- Twelve fine PTFE-insulated wires pass through the hollow shaft of a robot's wrist drive. This part keeps them off the shaft, which spins at up to 5,600 rpm.
- Datum: the face of the swinging arm on which the part rests, z = 0, with z positive into the drive.
- Arm: 16 H7 bore through a web from z = 0 to z = 8. The part is held here and swings with the arm.
- Drive: 17 mm bore from z = 8 to z = 54; the far part of it spins.
- On the arm's face, screw heads leave a circle of 31 mm free.
- The wires twist by up to 135° either way inside the part and bend away at both ends.
- Environment: enclosed, dry, warm from the drive.
- Yearly need: 800.

The wires must slide and twist against the wall without losing their insulation, and a touch on the spinning shaft must not seize it. Acetal does both, and turns well from bar.

The tube is 16.08 mm across, a light press in the 16 mm bore, so it needs no screw or glue. In the 17 mm shaft it has about 0.46 mm of air all round. The bore is 13 mm, which leaves a 1.5 mm wall, stiff enough over the length and with ample room for twelve fine wires.

A flange 24 mm across and 3 mm thick stops it on the arm's face, inside the ring of screw heads. The far end stands 2 mm out of the shaft, at z = 56, so the wires can't touch the shaft's rim where they bend away. Both mouths are flared, the flanged one to 19 mm, and tumbled smooth.

CAD program (build123d, mm):

```python
"""Cable liner. The arm's face, the brief's z = 0, lies at z = -61 here, and z runs the other way: the drive is toward -z."""

import math
from build123d import *

Z = Vector(0, 0, 1)
LEAD_IN = 0.6
J5_SHAFT_END = -115
LINER_D = 16
SWING_WEB = -61


def outline(corners):
    """A face through corners (x, y), rounded corners (x, y, radius) and circles that it wraps."""
    spots, count = [Vector(*c[:2]) for c in corners], len(corners)
    hand = 1 if sum(spots[k - 1].cross(spots[k]).Z for k in range(count)) >= 0 else -1
    radii = [hand * c[3] if len(c) > 3 else 0 for c in corners]
    sides, runs, edges = [], [], []
    for k in range(count):
        span, step = spots[(k + 1) % count] - spots[k], radii[(k + 1) % count] - radii[k]
        way = span.normalized().rotate(Axis.Z, -math.degrees(math.asin(step / span.length)))
        sides.append((spots[k] - Z.cross(way) * radii[k], spots[k] + span - Z.cross(way) * (radii[k] + step), way))
    for k, corner in enumerate(corners):
        back, on = -sides[k - 1][2], sides[k][2]
        half, inward = math.radians(back.get_angle(on)) / 2, back + on
        if radii[k]:
            runs.append([sides[k - 1][1], spots[k] - inward.normalized() * corner[3], sides[k][0]])
        elif len(corner) > 2 and corner[2]:
            reach, rise = corner[2] / math.tan(half), corner[2] / math.sin(half) - corner[2]
            runs.append([spots[k] + back * reach, spots[k] + inward.normalized() * rise, spots[k] + on * reach])
        else:
            runs.append([spots[k]])
    for run, after in zip(runs, runs[1:] + runs[:1]):
        if len(run) == 3:
            edges.append(Edge.make_three_point_arc(*run))
        if (after[0] - run[-1]).length > 1e-6:
            edges.append(Edge.make_line(run[-1], after[0]))
    face = Face(Wire(edges))
    return face if face.normal_at().Z > 0 else outline(corners[::-1])


def stepped(bore, start, *steps):
    """Corners of a turned piece: its bore, its lower end, and each diameter with the height where it ends."""
    heights = [start, *(end for _, end in steps)]
    return [(bore / 2, start), *((d / 2, z) for (d, _), pair in zip(steps, zip(heights, heights[1:])) for z in pair), (bore / 2, heights[-1])]


def bevelled(corners, size=LEAD_IN):
    """Chamfers each outer corner of a turned profile that runs anticlockwise."""
    spots, result = [Vector(*c[:2]) for c in corners], []
    for before, here, after in zip(spots[-1:] + spots, spots, spots[1:] + spots):
        outer = here.X > 0 and (here - before).cross(after - here).Z > 0
        result += [here + (other - here).normalized() * size for other in (before, after)] if outer else [here]
    return [(p.X, p.Y) for p in result]


def revolved(profile, plane=Plane.XY, mode=Mode.ADD, arc=360):
    """Revolves corners (radius, height) about the plane's normal."""
    section = Plane(plane.origin, x_dir=plane.x_dir, z_dir=-plane.y_dir) * outline(profile)
    return revolve(section, Axis(plane.origin, plane.z_dir), arc, mode=mode)


LINER = [(LINER_D / 2 - 1.5, J5_SHAFT_END), (LINER_D / 2 - 1.2, J5_SHAFT_END - 1.3), (LINER_D / 2 - 0.6, J5_SHAFT_END - 2),  # both mouths are flared
         *bevelled(stepped(0, J5_SHAFT_END - 2, (LINER_D + 0.08, SWING_WEB), (24, SWING_WEB + 3)), 0.3)[1:-1],
         (LINER_D / 2 + 1.5, SWING_WEB + 3), (LINER_D / 2, SWING_WEB + 2.4), (LINER_D / 2 - 1, SWING_WEB + 1.4), (LINER_D / 2 - 1.5, SWING_WEB)]

with BuildPart() as liner:
    revolved(LINER)

result = liner.part
```
